Design the body that holds the brake lever under a rollator's grip. Datum: a point on the axis of the 22 mm steel handlebar; sizes run back and down from it. The grip starts 28.5 back. In front, a cover round the handlebar's elbow ends at the datum, where it reaches 16 down.

The lever, 11 wide, turns on a 4 mm pin at 19 back, 67 down. It swings up 20 degrees to brake and down 80 to park, where the housing must stop it. It pushes a rocker, 10 wide, on a 4 mm pin at 6 back, 46 down. The rocker pulls a wire forward to back, 23 down; its 5 mm sheath ends 5 in front of the datum and pushes with 400 N. A 6 mm return spring, 14.5 long, presses on the rocker from the front, 57 down.

The rocker's pin sees 1,200 N. On one side a bought control with a 31 mm bore, 25 wide, clamps round the housing. Its clamp is open below, and has an 8 mm slot in one flank, 15 back, for a screw's head. Outdoors; 6,000 a year.

Lever, rocker and spring have to go in somewhere, so the housing is a pocket about 12 mm wide, open to the rear. It is moulded in glass-filled nylon, with slides for the pocket and for the front.

A ring 31 mm across and 28 long goes round the handlebar; it also takes the control's clamp. One tapping screw stops it turning. The pins' holes are drilled after moulding, and end inside one wall so that the pins can't pass through. At that end the rocker's pin bears on about 3 mm: 600 / (4 × 3) = 50 MPa, about half the strength of moist glass-filled nylon.

The sheath stands 7 mm deep in a socket whose 2.5 mm floor passes only the wire. The spring sits in a stub in front. The pocket's lower floor is cut short, and its edge stops the parked lever.

The model, in FreeCAD:

```python
"""Brake housing. x runs back and z up; the brief's datum lies at x = 111, z = 868."""

from math import radians, tan
import FreeCAD as App
import Part
from FreeCAD import Vector

TUBE_D = 22
LEVER_AT = (130, 801)
ROCKER_AT, ROCKER_ARM = (117, 822), 23
ROCKER_SEAT = (-4, -11)  # where its spring presses
PORT_X, PORT_Z, PORT_R, PORT_DEEP = 99, ROCKER_AT[1] + ROCKER_ARM, 4.5, 7  # socket for a 5 mm brake sheath
FLOOR_END = 132.8
BAR_Z = 868
ELBOW_END = 111
HOUSING_RING, HOUSING_END, HOUSING_R, HOUSING_HALF, HOUSING_SCREW_X = ELBOW_END + 0.3, 139.5, 15.5, 11.5, 126
STUB_X, STUB_R, STUBS = 90.5, 5.8, ((ROCKER_AT[1] + ROCKER_SEAT[1], 5), (830, 15))  # height, depth of the hole
RETURN_SPRING = dict(wire=0.7, outer=6, active_coils=7, free_length=20, fitted_length=14.5)
SIDES = (-1, 1)
ALONG_X = Vector(1, 0, 0)


def turned(x, z, r1, r2, length):
    """A round body along x, with radius r1 at x and r2 at its far end."""
    return Part.makeCone(r1, r2, length, Vector(x, 0, z), ALONG_X)


def slab(wire, way, draft):
    """A closed outline drawn out along a vector, with draft and sharp corners."""
    way = Vector(*way)
    end = wire.makeOffset2D(-way.Length * tan(radians(draft)), join=2).Wires[0]
    return Part.makeLoft([wire, end.translated(way)], True, True)


def housing_pocket():
    """The rooms for handlebar, lever and rocker, open to the rear; the edge of the floor stops the parked lever."""
    section = [(-6.3, 770), (6.3, 770), (6.3, 856), (0, 854.2), (-6.3, 856), (-6.3, 770)]
    room = slab(Part.makePolygon([Vector(150, y, z) for y, z in section]), (-41.5, 0, 0), 0.55)

    # the floor rises towards the front with the same draft
    slope = tan(radians(0.55))
    side = [
        (100, 760),
        (FLOOR_END, 760),
        (FLOOR_END, 787.8 + (150 - FLOOR_END) * slope),
        (100, 787.8 + (150 - 100) * slope),
        (100, 760),
    ]
    floor = Part.Face(Part.makePolygon([Vector(x, -10, z) for x, z in side])).extrude(Vector(0, 20, 0))

    spring_x = ROCKER_AT[0] + ROCKER_SEAT[0] - RETURN_SPRING["fitted_length"]
    bar_long = HOUSING_END - HOUSING_RING
    return room.cut(floor).multiFuse([
        turned(spring_x, ROCKER_AT[1] + ROCKER_SEAT[1], 3.3, 3.5, 14),
        turned(HOUSING_RING, BAR_Z, TUBE_D / 2 + 0.1, TUBE_D / 2 + 0.36, bar_long),
    ])


corners = [
    (HOUSING_END - 1, 785),
    (106, 785),
    (106, 846),
    (ELBOW_END + 1, 851),
    (ELBOW_END + 1, BAR_Z),
    (HOUSING_END - 1, BAR_Z),
    (HOUSING_END - 1, 851),
]
points = [Vector(x, 0, z) for x, z in corners]
back = Part.Arc(points[-1], Vector(142.5, 0, 820), points[0]).toShape()
outline = Part.Wire(Part.makePolygon(points).Edges + [back])
housing = slab(outline, (0, HOUSING_HALF, 0), 2).fuse(slab(outline, (0, -HOUSING_HALF, 0), 2))

# ring around the handlebar, stubs and sheath port
housing = housing.fuse(
    Part.makeCylinder(HOUSING_R, HOUSING_END - HOUSING_RING, Vector(HOUSING_RING, 0, BAR_Z), ALONG_X)
)
for z, _ in STUBS:
    housing = housing.fuse(Part.makeCylinder(STUB_R, 17, Vector(STUB_X, 0, z), ALONG_X))
housing = housing.fuse(Part.makeCylinder(PORT_R, PORT_DEEP + 4, Vector(PORT_X, 0, PORT_Z), ALONG_X))

# shallow recesses in both flanks, round in front and open to the rear
for s in SIDES:
    y = min(s * HOUSING_HALF, s * (HOUSING_HALF - 0.6))
    recess = Part.makeBox(21, 0.6, 15, Vector(128.5, y, 824 - 7.5))
    recess = recess.fuse(Part.makeCylinder(7.5, 0.6, Vector(128.5, y, 824), Vector(0, 1, 0)))
    housing = housing.cut(recess.removeSplitter())

housing = housing.cut(housing_pocket())

# holes of the two stubs and the sheath's socket, whose floor passes only the wire
for z, deep in STUBS:
    housing = housing.cut(turned(STUB_X, z, 2.6, 2.4, deep))
housing = housing.cut(turned(PORT_X, PORT_Z, 2.65, 2.55, PORT_DEEP))
housing = housing.cut(turned(PORT_X + PORT_DEEP, PORT_Z, 1.15, 1.1, 4))

# handlebar screw
screw_at = Vector(HOUSING_SCREW_X, HOUSING_R, BAR_Z)
housing = housing.cut(Part.makeCylinder(3.8 / 2, 8, screw_at, Vector(0, -1, 0)))
housing = housing.cut(Part.makeCylinder(7.2 / 2, 1, screw_at, Vector(0, -1, 0)))

# pivots of lever and rocker
for x, z in (LEVER_AT, ROCKER_AT):
    housing = housing.cut(Part.makeCylinder(3.95 / 2, 21, Vector(x, HOUSING_HALF, z), Vector(0, -1, 0)))

result = housing.removeSplitter()
Part.show(result)
```
